Each machine has a cabinet door of about 3.5 kg that turns on two of these pins, one at the top and one at the bottom, so 200 are needed a year. A pin passes through a 6.3 mm hole in a 1.5 mm flange of the door, a 1.6 mm nylon washer and a 6.3 mm hole in a 1.5 mm flange of the frame. With the door's end play the stack is up to 5.4 mm thick, before paint. The pin must not work loose as the door swings, yet come out with hand tools from inside the cabinet.

The door's weight rests on the washer, and the pins only keep it in line, so strength is no issue. What matters is a smooth shank that stays in place and comes out again.

I turn it from stainless 303. It rubs against painted holes, where plating would wear off, and this grade cuts freely.

- **Shank:** 6 mm, 10 long, with 0.3 mm of room in the holes, so the two pins need not line up exactly. The tip has a 0.5 mm chamfer.
- **Head:** 10 x 2, to stop it passing the hole.
- **Groove:** 5 mm in diameter and 0.8 wide, for a standard push-on clip. It begins 5.9 mm under the head, which leaves 0.5 mm beyond the thickest stack for paint and free turning.

The 3.3 mm beyond the groove gives the clip a solid shoulder.

CAD program (CadQuery, mm):

```python
"""Hinge pin."""

import cadquery as cq

LEAD_IN = 0.5
HINGE_PIN, PIN_HEAD, PIN_GROOVE = (6, 10), (10, 2), (5, 5.9, 0.8)  # groove for DIN 6799 5

groove, down, wide = PIN_GROOVE
ring = (
    cq.Workplane("XY", origin=(0, 0, -down))
    .circle(HINGE_PIN[0] / 2 + 1)
    .circle(groove / 2)
    .extrude(-wide)
)
head = cq.Workplane("XY").circle(PIN_HEAD[0] / 2).extrude(PIN_HEAD[1])
pin = (
    cq.Workplane("XY")
    .circle(HINGE_PIN[0] / 2)
    .extrude(-HINGE_PIN[1])
    .faces("<Z")
    .edges()
    .chamfer(LEAD_IN)
    .cut(ring)
    .union(head)
)

result = pin
```
